Please design the gear housing of a hand-carried three-spindle drilling head, 300 a year, for dusty shops. Depths run from the front face; the centre spindle is the origin.

- Carriers at x = ±64 mm: pilots 99.9 mm, 26.6 deep; 108 mm flanges clamped on the face with 12 kN. Their pinions sweep 98 mm circles, 40 deep, and the ends of their spindles 76 mm circles, 43 deep.
- Idler wheels, same axes: 66 mm across, 46 to 56 deep, on 1 mm washers.
- Their posts: 20.04 mm press seats, 59 to 70 deep; heads behind, 30 mm, 23.8 across flats, 3.8 thick, which mustn't turn.
- Centre: 16 mm spindle, seal 22 x 4, needle cup 22 x 12 from 6.5 deep with snap ring SB22; 66 mm gear, 48 to 56 deep.
- Cover, 74 deep: 69.94 x 13 mm spigot, M6 screws on a 90 mm square, grease inlet at (-58, -27).
- Scales: pitch 32 to 96 mm, throw 32; index 90° clockwise of the spindle.

The head is carried by hand, so I choose aluminium 6061-T6. At 300 a year a die doesn't pay: the housing is milled from billet, bored, engraved and anodised.

Two 100 mm bores, 44 mm deep, take the pilots and pinions. They leave 28 mm between them, so the walls beside the needle cup are only about 3 mm. Behind, 70 mm rooms clear the wheels by 2 mm all round, and the centre one also takes the cover's spigot. The floor at 57 mm leaves 13 mm of metal in front of the post heads to carry the 12 kN. Pockets 24 mm wide stop those heads from turning.

The lobes are 120 mm across, which leaves a bevel outside each flange for 65 ticks, one per millimetre. Between the lobes the sides are scooped out to save weight. Where the waist is narrowest, at 58 mm, the scoop stops 44 mm deep, as the centre gear's room begins at 47. Two grease ways let the cover go on either way round.

The model, in CadQuery:

```python
"""Housing."""

from math import acos, degrees, radians, sqrt, tan
import cadquery as cq

LEAST_PITCH, WIDEST_PITCH = 32, 96
CENTRES = (WIDEST_PITCH + LEAST_PITCH) / 2  # centre spindle to carrier axis
THROW = (WIDEST_PITCH - LEAST_PITCH) / 2  # carrier axis to outer spindle
CUP_IN_ALLOY = 0.03
EDGE = 0.5
PITCH, TAP_DRILL = {6: 1, 8: 1.25, 10: 1.5}, {6: 5, 8: 6.8, 10: 8.5}
CENTRE_NEEDLES = {"bore": 16, "d": 22, "width": 12}
CENTRE_SEAL = {"bore": 16, "d": 22, "width": 4}
CENTRE_CLIP = {"groove_d": 22.7, "groove_w": 1.1, "edge_d": 19.2}  # snap ring SB22
LOBE_D, LOBE_L, BLOCK_D, HOUSING_L = 120, 64, 164, 74
WAISTS = ((80, 54), (58, 44))  # width between the lobes, and the depth that it reaches
WAIST_R, BLEND_R = 10, 3
BEVEL_L, BEVEL_ANGLE = 8, 30
FACE_R = LOBE_D / 2 - BEVEL_L * tan(radians(BEVEL_ANGLE))
TICK_SHORT, TICK_LONG = 3, 5
TICK_R, TICK_DEEP = 0.75, 0.2  # round-bottomed, and wider than a marked line
PILOT_D, PILOT_BORE_L = 100, 44  # the long, narrow gap round a pilot keeps the grease in
GEAR_ROOM_D, GEAR_ROOM_FRONT, FLOOR = 70, 47, 57  # the wall behind carries the lock screws' pull
LAND_D, LAND_FRONT, LAND_BACK, PASSAGE_D = 19, 4.5, 6.5, 23  # between centre seal and needle bearing
NEEDLES_BACK, PASSAGE_FRONT = LAND_BACK + CENTRE_NEEDLES["width"], 22
POCKET_W, POCKET_L, POCKET_R, POCKET_DEEP = 24, 32, 6, 4  # for a post's head
COVER_SCREW = 6
COVER_SCREW_SQUARE = 90
COVER_THREAD_L = 15
NIPPLE_AT = (-58, -27)
GREASE_WAY_D = 4
POST_SEAT_D = 20


def turned(*outline):
    """Revolves an outline of (diameter, z) about the z axis."""
    return (
        cq.Workplane("XZ")
        .polyline([(d / 2, z) for d, z in outline])
        .close()
        .revolve(360, (0, 0, 0), (0, 1, 0))
    )


def half_turn(part):
    return part.rotate((0, 0, 0), (0, 0, 1), 180)


def drilled_depth(thread, length):
    return length + 1.6 * PITCH[thread]


def drill_point(d, angle=140):
    return d / 2 / tan(radians(angle / 2))


def tapped_hole(thread, length):
    """A blind thread down from the origin, with its tap drill."""
    drill, depth = TAP_DRILL[thread], drilled_depth(thread, length)
    return turned(
        (0, 0), (thread, 0), (thread, -length), (drill, -length),
        (drill, -depth), (0, -depth - drill_point(drill)),
    )


def scoop(width, depth):
    """The hollow between the lobes, above a waist of that width."""
    lobes = cq.Workplane().rarray(2 * CENTRES, 1, 2, 1).circle(LOBE_D / 2).extrude(-depth)
    return (
        cq.Workplane()
        .center(0, (width + LOBE_D / 2) / 2)
        .rect(2 * CENTRES, LOBE_D / 2)
        .extrude(-depth)
        .cut(lobes)
        .edges("|Z").edges("<Y")
        .fillet(WAIST_R)
        .faces("<Z").edges()
        .filter(lambda e: e.Center().y < LOBE_D / 2)
        .fillet(BLEND_R)
    )


def front_outline(z, inset):
    """The lobes and the narrowest waist at a height, drawn in by the inset."""
    lobe_r = LOBE_D / 2 - inset
    waist = WAISTS[-1][0] / 2
    reach = LOBE_D / 2 + WAIST_R  # lobe axis to the axis of the waist's corner
    corner_y = waist + WAIST_R
    run = sqrt(reach**2 - corner_y**2)
    x, y = CENTRES - run, waist - inset
    touch_x, touch_y = CENTRES - run * lobe_r / reach, corner_y * lobe_r / reach
    return (
        cq.Workplane(origin=(0, 0, z))
        .moveTo(-x, y)
        .lineTo(x, y)
        .tangentArcPoint((touch_x, touch_y), relative=False)
        .threePointArc((CENTRES + lobe_r, 0), (touch_x, -touch_y))
        .tangentArcPoint((x, -y), relative=False)
        .lineTo(-x, -y)
        .tangentArcPoint((-touch_x, -touch_y), relative=False)
        .threePointArc((-CENTRES - lobe_r, 0), (-touch_x, touch_y))
        .tangentArcPoint((-x, y), relative=False)
        .close()
        .val()
    )


def ticks():
    """Angle on the +x lobe and length of each millimetre's tick."""
    for pitch in range(LEAST_PITCH, WIDEST_PITCH + 1):
        swing = degrees(acos((CENTRES**2 + THROW**2 - pitch**2) / (2 * CENTRES * THROW)))
        yield 90 - swing, TICK_LONG if pitch % 5 == 0 or pitch in (LEAST_PITCH, WIDEST_PITCH) else TICK_SHORT


def tick_place(angle):
    """The start of a tick's axis; its -z runs down the bevel."""
    return (
        cq.Location((CENTRES, 0, 0), (0, 0, 1), angle)
        * cq.Location((FACE_R, 0, 0), (0, 1, 0), -BEVEL_ANGLE)
        * cq.Location((TICK_R - TICK_DEEP, 0, 0))
    )


def tick(length):
    return (
        cq.Workplane("XZ")
        .moveTo(0, length)
        .lineTo(TICK_R, length)
        .lineTo(TICK_R, TICK_R - length)
        .tangentArcPoint((0, -length), relative=False)
        .close()
        .revolve(360, (0, 0, 0), (0, 1, 0))
    )


back = cq.Plane(origin=(0, 0, -HOUSING_L), xDir=(1, 0, 0), normal=(0, 0, -1))

block = (
    cq.Workplane(back)
    .circle(BLOCK_D / 2)
    .extrude(LOBE_L - HOUSING_L)
    .intersect(cq.Workplane().box(2 * BLOCK_D, LOBE_D, 4 * HOUSING_L))
)
housing = (
    cq.Workplane(origin=(0, 0, -BEVEL_L))
    .slot2D(2 * CENTRES + LOBE_D, LOBE_D)
    .extrude(BEVEL_L - LOBE_L)
    .union(block)
)
for width, depth in WAISTS:
    hollow = scoop(width, depth)
    housing = housing.cut(hollow).cut(half_turn(hollow))

# the bevelled front
bevelled = cq.Solid.makeLoft(
    [front_outline(-BEVEL_L, 0), front_outline(0, LOBE_D / 2 - FACE_R)], True
)
housing = housing.union(cq.Workplane(obj=bevelled))

# rooms for carrier, idler wheel and post
room = turned(
    (0, 0),
    (PILOT_D + 2 * EDGE, 0),
    (PILOT_D, -EDGE),
    (PILOT_D, -PILOT_BORE_L),
    (GEAR_ROOM_D, -PILOT_BORE_L),
    (GEAR_ROOM_D, -FLOOR),
    (POST_SEAT_D, -FLOOR),
    (POST_SEAT_D, -HOUSING_L),
    (0, -HOUSING_L),
)
housing = housing.cut(room.translate((CENTRES, 0, 0))).cut(room.translate((-CENTRES, 0, 0)))

# seal seat, land, bearing seat with its clip groove, and room for the centre gear
needles_seat_d = CENTRE_NEEDLES["d"] - CUP_IN_ALLOY
clip_back = NEEDLES_BACK + CENTRE_CLIP["groove_w"]
housing = housing.cut(
    turned(
        (0, 0),
        (CENTRE_SEAL["d"], 0),
        (CENTRE_SEAL["d"], -LAND_FRONT),
        (LAND_D, -LAND_FRONT),
        (LAND_D, -LAND_BACK),
        (needles_seat_d, -LAND_BACK),
        (needles_seat_d, -NEEDLES_BACK),
        (CENTRE_CLIP["groove_d"], -NEEDLES_BACK),
        (CENTRE_CLIP["groove_d"], -clip_back),
        (needles_seat_d, -clip_back),
        (needles_seat_d, -PASSAGE_FRONT),
        (PASSAGE_D, -PASSAGE_FRONT),
        (PASSAGE_D, -GEAR_ROOM_FRONT),
        (GEAR_ROOM_D, -GEAR_ROOM_FRONT),
        (GEAR_ROOM_D, EDGE - HOUSING_L),
        (GEAR_ROOM_D + 2 * EDGE, -HOUSING_L),
        (0, -HOUSING_L),
    )
)

# cover threads
cover_thread = tapped_hole(COVER_SCREW, COVER_THREAD_L).val()
housing = housing.cut(
    cq.Workplane(back)
    .rarray(COVER_SCREW_SQUARE, COVER_SCREW_SQUARE, 2, 2)
    .eachpoint(lambda loc: cover_thread.moved(loc), useLocalCoordinates=True)
)

# grease ways, for the cover either way round
housing = housing.cut(
    cq.Workplane(origin=(0, 0, -FLOOR))
    .pushPoints([NIPPLE_AT, (-NIPPLE_AT[0], -NIPPLE_AT[1])])
    .circle(GREASE_WAY_D / 2)
    .extrude(FLOOR - HOUSING_L)
)

# pockets that keep the posts from turning
housing = housing.cut(
    cq.Workplane(back)
    .rarray(2 * CENTRES, 1, 2, 1)
    .rect(POCKET_W, POCKET_L)
    .extrude(-POCKET_DEEP)
    .edges("|Z")
    .fillet(POCKET_R)
)

marks = cq.Workplane().newObject(
    [tick(length).val().moved(tick_place(angle)) for angle, length in ticks()]
)
housing = housing.cut(marks).cut(half_turn(marks))

result = housing
```
